In a small crossed roller bearing, neighbouring rollers must not rub on each other. A separate piece goes into every gap.

- 24 rollers, 4 mm in diameter and 3.8 mm long, stand 15° apart on a 35 mm circle.
- Each roller's axis is square to the next one's, and at 45° to the bearing's axis.
- The gap between neighbours is 0.53 mm at its narrowest.
- The channel they run in is 4.01 mm square.
- The piece must keep its place without tipping, and let grease pass along the row.
- It carries only the light push of the rollers, at about 35 rpm of the bearing on average.
- It goes in through a 6 mm hole.
- Quantity: 96,000 a year.

At 96,000 a year, with hollows on both sides, moulding suits the piece. PA6 slides well on greased steel.

It is a disc of 3.6 mm, 1.6 mm thick. Midway between two rollers it sits 0.15 mm inside their circle, which leaves 0.1 mm to the inner sides of the channel and 0.3 mm to the outer ones. A flat disc would have to be thinner than the 0.53 mm gap and could tip. Instead each side has a saddle of 2.05 mm radius that wraps its roller with 0.05 mm of play. The two saddles are square to each other, as the rollers are. Each is cut twice, leaning by 5.3° one way and then the other: rollers on a circle tilt toward each other, and the disc so fits with either side toward the bearing's axis.

A 1.5 mm hole through the middle passes grease. It also removes the thinnest part of the web, so about 0.5 mm remains at the thinnest place. The mould parts at the waist, so each half forms one saddle.

The model, in build123d:

```python
"""Roller spacer. A disc with a saddle on each side, square to each other, and a grease hole; its axis lies along the track."""

from math import radians, sin, sqrt
from build123d import *

TRACK_PCD = 35
ROLLER_D = 4
ROLLERS = 24
SPACER_D, SPACER_T, SPACER_HOLE, SPACER_PLAY = 3.6, 1.6, 1.5, 0.05

half_pitch = 180 / ROLLERS
reach, lean = TRACK_PCD / 2 * sin(radians(half_pitch)), half_pitch / sqrt(2)
with BuildPart() as part:
    Cylinder(SPACER_D / 2, SPACER_T)
    for way in (1, -1):  # the rollers lean toward each other along the curved track
        with Locations((0, 0, reach)):
            Cylinder(ROLLER_D / 2 + SPACER_PLAY, 2 * ROLLER_D, rotation=(0, 90 + way * lean, 0), mode=Mode.SUBTRACT)
        with Locations((0, 0, -reach)):
            Cylinder(ROLLER_D / 2 + SPACER_PLAY, 2 * ROLLER_D, rotation=(90 + way * lean, 0, 0), mode=Mode.SUBTRACT)
    Hole(SPACER_HOLE / 2)

result = part.part
```
